- Front half of a robot's white chest and swan neck. Datum: centre of its round base; z up, front toward −y.
- Given outer surface: 164 mm across at z = 0, a 70 mm neck near z = 209, and an 82 mm round mouth centred at y = −40, z = 252.5, leaning 43° forward. A cap's 1.2 mm edge covers the mouth.
- Back half: meets it at y = 2.4 (z = 25), 13.1 (z = 125) and −10.4 (z = 225), with a tongue 2.2 deep and 1.15 thick inside the joint.
- Base: 2.9 mm thread-forming screws from below at radius 73, straight ahead and 60° to each side; seats at z = 5.5.
- Metal spine: front face at y = −19; two such screws from behind at x = ±11, z = 200.
- Sensor window: 18.7 × 70.4 seen from the front, round ends, centre z = 87.5, bonded from behind.
- Hand push: 13 N. 1,000 a year.

This is a visible, double-curved skin, so it is injection moulded in PC-ABS, which is tough and takes a clean white surface. Being only the front half, it draws straight off toward the front.

The wall is 2.5 mm. Along the seam its inner half is cut back by 2.4 mm, so the back half's tongue slides under an outer lip 1.25 thick. The two outsides then lie flush, with 0.2 mm to spare at the tongue's end.

Every fixing is a boss inside, so no screw shows from the front. The two upper bosses run back to the spine, in line with the mould's draw. The three at the base stand upright, across the draw, and a slide from below forms them with the rim. Thin ribs tie those three to the wall.

The window's opening is 19 mm wide and 70.7 tall, cut straight through along the draw. It leaves 0.15 mm round the pane.

The model, in build123d:

```python
"""Chest shell. Its base lies at z = 585 here: take off 585 for the brief's z."""

import functools
import math
from build123d import *

WALL = 2.5
UPPER_Z = 585
TIP_Y, TIP_Z, TIP_R, TIP_LEAN = -40, 837.5, 41, 43
TIP_RUN, TIP_RISE = TIP_R * math.cos(math.radians(TIP_LEAN)), TIP_R * math.sin(math.radians(TIP_LEAN))
NECK_ROWS = [(82, 585, -82, 585, 82), (80, 630, -71, 630, 75), (72.5, 680, -53.5, 675, 63), (61.5, 730, -38.5, 715, 49), (47, 775, -27.5, 750, 38),
             (30, 812, -29.5, 776, 35), (10, 843, -40.5, 794, 36), (TIP_Y + TIP_RUN, TIP_Z + TIP_RISE, TIP_Y - TIP_RUN, TIP_Z - TIP_RISE, TIP_R)]
SEAM, SEAM_LAP = [(-2.5, 560), (2.4, 610), (8.2, 660), (13.1, 710), (12.8, 760), (2.6, 790), (-10.4, 810), (-26, 820.5), (-44, 830), (-60, 838)], 2.2  # y, z along the widest line
WINDOW_Z = 672.5
WINDOW_LEAN = 21.5
WINDOW_W = 19
WINDOW_L = 76
PILOT_D = 2.3  # for a 2.9 thread-forming screw
BASE_SCREW_R = 73
BASE_SEAT_Z = 590.5
BASE_BOSS_TOP = 599
BASE_WAYS, CHEST_SCREWS = (210, 270, 330, 30, 150), [(-11, 785), (11, 785)]
SPINE_Y = -19
CAP_EDGE_T = 1.2
NECK = Pos(0, TIP_Y, TIP_Z) * Rot(TIP_LEAN, 0, 0)  # z square out of the neck's mouth


def polar(r, angle):
    return r * math.cos(math.radians(angle)), r * math.sin(math.radians(angle))


def turned_by(angle, points):
    """The points, turned about the origin."""
    c, s = polar(1, angle)
    return [(x * c - y * s, x * s + y * c) for x, y in points]


def each_way(ways, points):
    return [p for way in ways for p in turned_by(way, points)]


def pins(places, d, start, end, draft=0, plane=Plane.XY, mode=Mode.ADD):
    """Round bosses along the plane's z: d across at start, and narrower by the draft toward end."""
    tip = d / 2 - abs(end - start) * math.tan(math.radians(draft))
    for x, y in places:
        foot = Plane(plane.from_local_coords((x, y, start)), plane.x_dir, plane.z_dir * math.copysign(1, end - start))
        add(Solid.make_cone(d / 2, tip, abs(end - start), foot) if draft else Solid.make_cylinder(d / 2, abs(end - start), foot), mode=mode)


def holes(places, d, start, end, draft=0, plane=Plane.XY):
    pins(places, d, start, end, draft, plane, Mode.SUBTRACT)


def pad(centre, size, start, end, draft=0, radius=0, plane=Plane.XY, mode=Mode.ADD):
    """A rectangular pad or pocket along the plane's z, narrower by the draft toward end."""
    faces = []
    for z, less in ((start, 0), (end, abs(end - start) * math.tan(math.radians(draft)))):
        with BuildSketch(plane.offset(z)) as sketch:
            with Locations(centre):
                if radius:
                    RectangleRounded(size[0] - 2 * less, size[1] - 2 * less, radius - less)
                else:
                    Rectangle(size[0] - 2 * less, size[1] - 2 * less)
        faces.append(sketch.sketch)
    if draft:
        loft(faces, ruled=True, mode=mode)
    else:
        extrude(faces[0], end - start, mode=mode)


def fair(rows, u):
    """The natural cubic spline through the rows, at u from 0 to len(rows) - 1."""
    n, k = len(rows), min(max(int(u), 0), len(rows) - 2)
    t, values = u - k, []
    for column in zip(*rows):
        bend = [0.0] * n
        for _ in range(30):
            for i in range(1, n - 1):
                bend[i] = (6 * (column[i - 1] - 2 * column[i] + column[i + 1]) - bend[i - 1] - bend[i + 1]) / 4
        values.append((1 - t) * column[k] + t * column[k + 1] + (((1 - t) ** 3 - (1 - t)) * bend[k] + (t ** 3 - t) * bend[k + 1]) / 6)
    return values


def oval(a, b, powers=(2, 2), count=48):
    """A superellipse, as one smooth wire."""
    points = []
    for k in range(count):
        (c, s), r = polar(1, 360 * k / count - 90), 1.0
        for _ in range(30):
            r /= (abs(r * c) ** powers[0] + abs(r * s) ** powers[1]) ** (1 / max(powers))
        points.append(Vector(a * r * c, b * r * s))
    return Wire([Edge.make_spline(points, periodic=True, parameters=list(range(count + 1)))])


def skin(rows, stations, wall=0.0, powers=((2, 2), (2, 2))):
    """A loft through ovals that span from each row's first point to its second; with wall, the room inside it."""
    sections = []
    for u in stations:
        row, ahead = fair(rows, u), fair(rows, u + 0.01)
        ends, runs = [Vector(0, *row[k:k + 2]) for k in (0, 2)], [Vector(0, *ahead[k:k + 2]) - Vector(0, *row[k:k + 2]) for k in (0, 2)]
        way = math.copysign(1, (runs[0] + runs[1]).cross(ends[0] - ends[1]).X)
        ends = [p + Vector(side * way, 0, 0).cross(run.normalized()) * wall for p, run, side in zip(ends, runs, (-1, 1))]
        across, climb = ends[0] - ends[1], (runs[0] + runs[1]).length / 2
        half = row[4] - wall * climb / math.hypot(climb, ahead[4] - row[4])
        power = [p + (q - p) * max(u, 0) / (len(rows) - 1) for p, q in zip(*powers)]
        place = Plane((ends[0] + ends[1]) / 2, (1, 0, 0), Vector(1, 0, 0).cross(across))
        sections.append(place * oval(half, across.length / 2, power, 24 if power == [2, 2] else 48))
    return Solid.make_loft(sections)


@functools.cache
def neck_body(wall=0.0):
    """The upper shell's outer body, or the room in it, which runs out at both ends."""
    first, last = -0.1 - wall / 25, len(NECK_ROWS) - 1 + wall / 25
    return skin(NECK_ROWS, [first + (last - first) * k / 21 for k in range(22)], wall)


BASE_SCREWS = each_way(BASE_WAYS, [(BASE_SCREW_R, 0)])


def behind_seam(lap=0.0):
    """All the room behind the upper shell's seam, or behind the end of its lap."""
    line = [(y - lap, z) for y, z in SEAM]
    with BuildPart() as room:
        with BuildSketch(Plane.YZ):
            with BuildLine():
                Spline(*line)
                Polyline(line[-1], (line[-1][0], 900), (120, 900), (120, line[0][1]), line[0])
            make_face()
        extrude(amount=120, both=True)
    return room.part


def upper_wall():
    """No core draws out of the swan neck, so it is two halves that meet in a flush lap, and the back one is the service cover"""
    with BuildPart() as bosses:
        pins(BASE_SCREWS, 6.2, BASE_SEAT_Z, BASE_BOSS_TOP, -0.6)
        for way in BASE_WAYS:
            pad((BASE_SCREW_R + 6, 0), (8, 1.2), BASE_SEAT_Z + 1, BASE_BOSS_TOP, -0.6, plane=Plane.XY.rotated((0, 0, way)))
        holes(BASE_SCREWS, PILOT_D + 0.1, BASE_SEAT_Z, BASE_BOSS_TOP, 0.6)
        pins(CHEST_SCREWS, 6.2, -SPINE_Y, 45, -0.6, Plane.XZ)  # the chest's upper end is screwed to the spine
        holes(CHEST_SCREWS, PILOT_D + 0.1, -SPINE_Y, 8 - SPINE_Y, 0.6, Plane.XZ)
    with BuildPart() as wall:
        add(neck_body())
        add(neck_body(WALL).cut(bosses.part), mode=Mode.SUBTRACT)
        split(bisect_by=Plane.XY.offset(UPPER_Z), keep=Keep.TOP)
        split(bisect_by=Plane(NECK).offset(-CAP_EDGE_T), keep=Keep.BOTTOM)
    return wall.part


with BuildPart() as shell:
    add(upper_wall())
    add(behind_seam(), mode=Mode.SUBTRACT)
    add(neck_body(WALL / 2) & behind_seam(SEAM_LAP + 0.2), mode=Mode.SUBTRACT)
    with BuildSketch(Plane.XZ.offset(20)):
        with Locations((0, WINDOW_Z)):
            SlotOverall(WINDOW_L * math.cos(math.radians(WINDOW_LEAN)), WINDOW_W, rotation=90)
    extrude(amount=70, mode=Mode.SUBTRACT)

result = shell.part
```
